- Ends a brush holder in a small DC motor: it backs up the brush spring and joins the brush's braid to the supply lead.
- Datum: the motor's axis outward, heights from the brush's centre line.
- The spring, 4.6 mm in diameter, pushes outward with 1.4 N and must seat at 41.5 mm.
- The holder's channel is at least 5.3 mm wide and open at the outer end. Its front wall, 1.3 mm thick, has its outer face at −4.15 mm and ends at 45.2 mm in a notch 5 mm wide.
- The same wall has a window from 39.9 to 41.1 mm, 3.6 mm wide.
- Braid 0.8 mm, soldered before fitting. Lead 1.5 mm, soldered last, clear of the holder, whose side lies 7 mm from the centre line.
- Current 0.63 A, 2.7 A for 5 s.
- Two per motor: 100,000 a year.

One strip can do all of this: seat the spring, conduct, and hold itself. Brass C260 folds tightly, solders well and is blanked and bent in one pass. It is 0.46 mm thick.

The strip wraps round the end of the holder's front wall like a clip. Inside, it turns up into a blade 4.8 mm wide that closes the channel at 41.5 mm. The spring pushes 2.8 mm above the bend, which stresses the blade with about 23 MPa, so it stays put. A 1 mm hole in its middle takes the braid on the line of the spring.

Outside, the strip runs back under the wall to a tab 3.4 mm wide. Once the terminal is in, the tab is folded into the window, and the spring can't push it out.

The solder tail slants out to 7.6 mm from the centre line, past the holder's corner, where an iron reaches it without touching plastic.

The model, in CadQuery:

```python
"""Terminal. With brush and spring already on its braid, it is pushed into the mouth of the holder, and clips round the front wall."""

import math
import cadquery as cq

LEAD_IN = 0.3
HOLDER_W = 8.3
BRAID_HOLE_D = 1
TERMINAL_R, TERMINAL_T, TERMINAL_BEND = 41.5, 0.46, 0.4  # the blade that seats the spring
BLADE_TOP = 2.4
CLIP_GAP = 1.31
CLIP_TO = 45.2
TAG_FROM, TAG_W = 43, 4.8
TAIL_W, TAIL_END = 1.6, (45.3, 7.6)  # the solder tail slants out past the holder's corner
TAB_R, TAB_W = 41.1, 3.4
TAB_L = 1
TAB_FLAT = TAB_L + math.pi / 4 * TERMINAL_T


def tab(thickness, length, flat, folded):
    """Section of a tab that leaves a strip along y; the inside of its fold is the origin, and it is folded toward x."""
    if folded:
        middle = thickness * math.sqrt(0.5)
        return (
            cq.Sketch()
            .arc((-thickness, 0), (-middle, middle), (0, thickness))
            .segment((length, thickness))
            .segment((length, 0))
            .close()
            .assemble()
        )
    return cq.Sketch().polygon([(-thickness, 0), (0, 0), (0, flat), (-thickness, flat), (-thickness, 0)])


def tail_corners():
    """The solder tail's outline, from the side of the tag."""
    x, y = TAIL_END
    return [(TAG_FROM + TAIL_W, TAG_W / 2), (x + TAIL_W, y), (x, y), (TAG_FROM, TAG_W / 2)]


folded = True

front, inner, outer = -HOLDER_W / 2, TERMINAL_BEND, TERMINAL_BEND + TERMINAL_T
under, leg, back = front - TERMINAL_T, front + CLIP_GAP, TERMINAL_R + TERMINAL_T

terminal = (
    cq.Workplane("XZ")
    .polyline([
        (TAG_FROM, under), (CLIP_TO + outer, under), (CLIP_TO + outer, leg + TERMINAL_T), (back, leg + TERMINAL_T), (back, BLADE_TOP),
        (TERMINAL_R, BLADE_TOP), (TERMINAL_R, leg), (CLIP_TO + inner, leg), (CLIP_TO + inner, front), (TAG_FROM, front),
    ])
    .close()
    .extrude(TAG_W / 2, both=True)
)
bends = [
    (CLIP_TO + outer, under, outer),
    (CLIP_TO + outer, leg + TERMINAL_T, outer),
    (back, leg + TERMINAL_T, inner),
    (TERMINAL_R, leg, outer),
    (CLIP_TO + inner, leg, inner),
    (CLIP_TO + inner, front, inner),
]
for x, z, radius in bends:
    terminal = terminal.edges(cq.selectors.NearestToPointSelector((x, 0, z))).fillet(radius)
terminal = terminal.edges("|X and >Z").chamfer(LEAD_IN)

# the braid is soldered in here before the terminal is fitted
braid_hole = cq.Workplane("YZ", origin=(TERMINAL_R, 0, 0)).circle(BRAID_HOLE_D / 2).extrude(TERMINAL_T)
terminal = terminal.cut(braid_hole)

tail = cq.Workplane("XY", origin=(0, 0, under)).polyline(tail_corners()).close().extrude(TERMINAL_T)
strip = cq.Workplane("XY", origin=(TAB_R, 0, under)).box(
    TAG_FROM - TAB_R, TAB_W, TERMINAL_T, centered=(False, True, False)
)
fold = (
    cq.Workplane(cq.Plane(origin=(TAB_R, 0, front), xDir=(0, 0, 1), normal=(0, -1, 0)))
    .placeSketch(tab(TERMINAL_T, TAB_L, TAB_FLAT, folded))
    .extrude(TAB_W / 2, both=True)
)

result = terminal.union(tail).union(strip).union(fold)
```
